A pale cap closes the middle of a mower's drive wheel and hides the screw that holds the wheel on its shaft. z runs outward from the wheel's inner face.

- The wheel has a recess of 75.7 to 75.9 radius, open at its outer face, z = 30.
- The recess floor lies at z = 14.5 and is 3.5 thick. It has twelve slots, 10 wide, every 30°, from 70.8 to 75.7 radius.
- The screw head reaches z = 18.3.
- The tyre's sidewall begins at 88 radius.
- The cap must go on by hand, and come off when prised, for service.
- It shows the brand's raised emblem, which must not stand beyond the rest of the cap.
- Sun, rain, thrown grit.
- Yearly need: 60,000.

No tools to fit and a lever to remove means snap hooks, moulded in one with the cap. ASA keeps its pale colour outdoors.

Four hooks, 9 wide, reach through the wheel's slots. Their crests stand 0.8 proud and catch behind the slotted floor. The skirt is cut away between them, so each bends over about 16 mm. With 2.2 thickness, passing the edge strains it by 1.5 × 2.2 × 0.8 / 16² = 1%, which ASA stands. The back of each hook slopes at about 45°, so prising lets it go instead of breaking it. Slides in the mould form these backs.

A flange of 78 radius rests on the wheel's face. It lies flat there with only about 0.1 play, too little for a screwdriver to get under it. So the flange has a notch in its underside in line with a hook, open at the edge: 10 wide, 1.2 high and 2 deep. This takes a tip 0.8 thick, held at a slant over the tyre; the hook lets go once it is lifted by about 1. The flange's upper edge is bevelled by only 0.5, which leaves it 0.7 thick over the mouth of the notch and 1.2 further in. The middle is dished to z = 23 with a 2.4 wall, which leaves 2.3 over the screw head. The emblem rises 5 from the dish and stays below the outer ring at 32.4; it is hollow behind to avoid thick plastic.

The part in FreeCAD (millimetres):

```python
"""Wheel cover."""

import math
import FreeCAD as App
import Part
from FreeCAD import Vector

DRAFT = 0.7  # degrees, on the sides of the hooks
WHEEL_W = 32
RIM_FACE = 30
CAP_R, CAP_SEAT_R, CAP_FLOOR_R, CAP_FLOOR_Z, CAP_WALL = 78, 75.8, 60, 23, 2.4
CAP_SKIRT_Z, CAP_TAB_W, CAP_BARB, CAP_CREST_Z = 26, 9, 0.8, 10
CAP_NOTCH_W, CAP_NOTCH_H, CAP_NOTCH_DEPTH = 10, 1.2, 2
EMBLEM, EMBLEM_H = ((-24, 0, 30), (-66, 56, 6), (-50, 72, 6), (-2, 38, 60), (24, 0, 30)), 5
HUB_Z = 11


def tan(degrees):
    return math.tan(math.radians(degrees))


def outline(plan, z=0, grow=0):
    """A plan's outline at height z, both halves, moved outward by grow."""
    ring = [*plan, *((x, -y, r) for x, y, r in reversed(plan) if y)]
    arcs = []
    for before, (x, y, radius), after in zip(ring[-1:] + ring[:-1], ring, ring[1:] + ring[:1]):
        m = Vector(before[1] - y, x - before[0], 0).normalize()
        n = Vector(y - after[1], after[0] - x, 0).normalize()
        side = 1 if m.cross(n).z < 0 else -1
        radius = side * max(radius + side * grow, 0.4)
        centre = Vector(x, y, z) + (m + n) * ((grow - radius) / (1 + m.dot(n)))
        arcs.append([centre + way * radius for way in (m, (m + n).normalize(), n)])
    edges = []
    for arc, following in zip(arcs, arcs[1:] + arcs[:1]):
        edges.append(Part.Arc(*arc).toShape())
        edges.append(Part.makeLine(arc[2], following[0]))
    return Part.Wire(edges)


def block(plan, z0, z1, grow=0, draft=DRAFT):
    """A plan raised or sunk from z0 to z1, narrowing by its draft."""
    return Part.makeLoft([outline(plan, z0, grow), outline(plan, z1, grow - abs(z1 - z0) * tan(draft))], True, True)


def web(x0, x1, z0, z1, thickness, draft=DRAFT):
    """A rib along x from x0 to x1 that stands on z0."""
    ends = []
    for z, lean in ((z0, 0), (z1, abs(z1 - z0) * tan(draft))):
        a, b, half = x0 + lean, x1 - lean, thickness / 2 - lean
        ends.append(Part.makePolygon([Vector(a, half, z), Vector(b, half, z), Vector(b, -half, z), Vector(a, -half, z), Vector(a, half, z)]))
    return Part.makeLoft(ends, True, True)


def turned(*points):
    """A profile of radius, z points turned about z."""
    profile = [Vector(0.8 * r, 0.6 * r, z) for r, z in points]
    return Part.Face(Part.makePolygon(profile + profile[:1])).revolve(Vector(0, 0, 0), Vector(0, 0, 1), 360)


def softened(body, radius):
    """A body with the edges of its top rounded."""
    top = max(v.Z for v in body.Vertexes)
    return body.makeFillet(radius, [e for e in body.Edges if e.CenterOfMass.z > top - 0.01])


skirt, face, under = CAP_SEAT_R - 0.15, RIM_FACE + CAP_WALL, CAP_FLOOR_Z - CAP_WALL
hook = ((skirt - 0.3, HUB_Z + 0.2), (skirt + CAP_BARB, CAP_CREST_Z), (skirt - 0.4, CAP_CREST_Z - 2.6), (skirt - 1.9, CAP_CREST_Z - 2.6))  # its 45 degree back lets go when it is prised
tabs = [web(skirt - 5, CAP_R + 2, CAP_SKIRT_Z + 1, 0, CAP_TAB_W).rotated(Vector(0, 0, 0), Vector(0, 0, 1), 90 * k) for k in range(4)]
dish = turned((0, CAP_FLOOR_Z), (CAP_FLOOR_R, CAP_FLOOR_Z), (CAP_R - 3.5, face), (0, face))
gaps = turned((skirt - 3, 5), (CAP_R, 5), (CAP_R, CAP_SKIRT_Z), (skirt - 3, CAP_SKIRT_Z))
inside = turned((0, under), (CAP_R - 7, under), (CAP_R - 7 - (WHEEL_W - under) * tan(10), WHEEL_W), (0, WHEEL_W))

cover = turned((0, face), (CAP_R - 0.5, face), (CAP_R, face - 0.5), (CAP_R, RIM_FACE), (skirt + 0.1, RIM_FACE), *hook,
               (skirt - 2.2, RIM_FACE - 1.6), (skirt - 3.2, RIM_FACE - 1.6), (CAP_FLOOR_R + 0.7, under), (0, under))
cover = cover.cut(gaps.cut(tabs))
cover = cover.cut(dish.cut(softened(block(EMBLEM, CAP_FLOOR_Z - 1, CAP_FLOOR_Z + EMBLEM_H, 1.5, 25), 1.5)))
cover = cover.cut(block(EMBLEM, under, CAP_FLOOR_Z + EMBLEM_H - CAP_WALL, -0.5, 25).common(inside))
cover = cover.cut(web(CAP_R - CAP_NOTCH_DEPTH, CAP_R + 2, RIM_FACE - 1, RIM_FACE + CAP_NOTCH_H, CAP_NOTCH_W))  # lets a screwdriver under the flange, in line with a hook

result = cover.removeSplitter()
Part.show(result)
```
